- We need 320 of these a year. Each joins two 1.5 mm plates at a right angle, inside the corner of a leg link in a fighting robot.
- Datum: the middle of the corner's length. One plate has screw holes at ±5.5 and ±15 mm along it, the other at ±10 and ±19.5 mm. Each row lies 2 mm from the inner face of the other plate.
- The screws are M2 x 5 countersunk, put in from outside with thread locker.
- A sideways blow of 68 N on the 74 mm link, whose sides are 62 mm apart, pushes the plates along each other with up to 81 N.
- Neighbouring blocks swing past beyond ±24 mm.
- Plates are taken off for repair, so the threads must stand reuse.

A piece of 4 mm square aluminium bar puts both rows of threads on its centre lines, 2 mm from each plate. It needs no milling: it is sawn to 43 mm, drilled and tapped.

The holes go right through, which avoids blind tapping in so small a section, and leave 1 mm of wall on either side. A 5 mm screw passes 1.5 mm of plate and ends 3.5 mm deep. That gives almost nine turns of thread for reuse, and the screw doesn't come out at the back.

The two rows cross inside the bar. Their holes are at least 4.5 mm apart along it, so no screw meets another. The last hole lies 2 mm from the sawn end, and the bar stays clear of the swinging blocks.

The 81 N is shared by four screws in each plate, about 20 N each.

CAD program (CadQuery, mm):

```python
"""Link bar. z = 0 is one sawn end; the middle, from which the rows are measured, is at z = 21.5."""

import cadquery as cq

BAR = 4                             # square corner bar
M2 = 2
WEB_L = 43
LINK_SIDE_ROW, WEB_ROW = (-19.5, -10, 10, 19.5), (-15, -5.5, 5.5, 15)

middle = (0, 0, WEB_L / 2)
result = (
    cq.Workplane("XY")
    .box(BAR, BAR, WEB_L, centered=(True, True, False))
    .faces(">X").workplane(origin=middle)
    .pushPoints([(0, z) for z in WEB_ROW])
    .hole(M2)
    .faces(">Y").workplane(origin=middle)
    .pushPoints([(0, z) for z in LINK_SIDE_ROW])
    .hole(M2)
)
```
